Each rotor of a quadcopter has three folding blades, and this part closes the hub over their roots. It rests on three posts, 3.8 mm across and tapped M2, spaced evenly at 9 mm from the shaft's axis, and on a 7 mm centre post of the same height. The M5 shaft comes up through the middle, and a lock nut with an 11.4 mm flange clamps the stack. The blades swing about the posts, some 100° each way. Beyond about 7 mm from a post they rise above the root's top face, so the hub can't be a full disc. At 22,000 rpm each blade pulls outward with 372 N. Four rotors a craft make 6,000 a year.

The blades' pull never lets up in flight, and a plastic plate would creep under it. I mill this one from 7075-T6, 2.5 mm thick, and anodise it.

It has three lobes with hollows between them, which keep it out of the blades' way. Each lobe has a 3.5 mm radius about its post. If this plate took a blade's whole pull, the section beside the screw hole, about 11 mm², would see 34 MPa.

The waist has a radius of 6.4 mm. Less the 0.5 mm bevel on the top edge, that leaves a flat 11.8 mm across, just enough for the nut's flange. The bore is 5.1 mm for the M5 shaft. M2 screws with 3.8 mm heads are countersunk over the posts, clear of the flange.

CAD program (CadQuery, mm):

```python
"""Upper hub."""

import math
import cadquery as cq

M2_HOLE = 2.2
HUB_T = 2.5
HUB_BORE = 5.1
HUB_BEVEL = 0.5
PIVOT_R, HUB_LOBE_R, HUB_WAIST_R = 9, 3.5, 6.4
PIVOT_HEAD_D = 3.8
HUB_FILLET_R = 6


def polar(r, angle):
    return (r * math.cos(angle), r * math.sin(angle))


def hub_outline():
    # centre of the fillet between the waist and a lobe
    fillet_r = HUB_WAIST_R + HUB_FILLET_R
    lobe_to_fillet = HUB_LOBE_R + HUB_FILLET_R
    waist_a = math.acos(
        (fillet_r**2 + PIVOT_R**2 - lobe_to_fillet**2) / (2 * fillet_r * PIVOT_R)
    )
    fx, fy = polar(fillet_r, waist_a)

    # where the fillet meets the lobe
    k = HUB_LOBE_R / lobe_to_fillet
    x, y = PIVOT_R + k * (fx - PIVOT_R), k * fy
    lobe_r, lobe_a = math.hypot(x, y), math.atan2(y, x)

    step = 2 * math.pi / 3
    outline = cq.Workplane("XY").moveTo(*polar(lobe_r, -lobe_a))
    for i in range(3):
        t = i * step
        outline = (
            outline
            .threePointArc(polar(PIVOT_R + HUB_LOBE_R, t), polar(lobe_r, t + lobe_a))
            .tangentArcPoint(polar(HUB_WAIST_R, t + waist_a), relative=False)
            .threePointArc(
                polar(HUB_WAIST_R, t + step / 2),
                polar(HUB_WAIST_R, t + step - waist_a),
            )
            .tangentArcPoint(polar(lobe_r, t + step - lobe_a), relative=False)
        )
    return outline.close()


hub = hub_outline().extrude(HUB_T).faces(">Z").edges().chamfer(HUB_BEVEL)
hub = (
    hub.faces(">Z")
    .workplane(origin=(0, 0, HUB_T))
    .polarArray(PIVOT_R, 0, 360, 3)
    .cskHole(M2_HOLE, PIVOT_HEAD_D, 90)
)
hub = hub.faces(">Z").workplane(origin=(0, 0, HUB_T)).hole(HUB_BORE)

result = hub
```
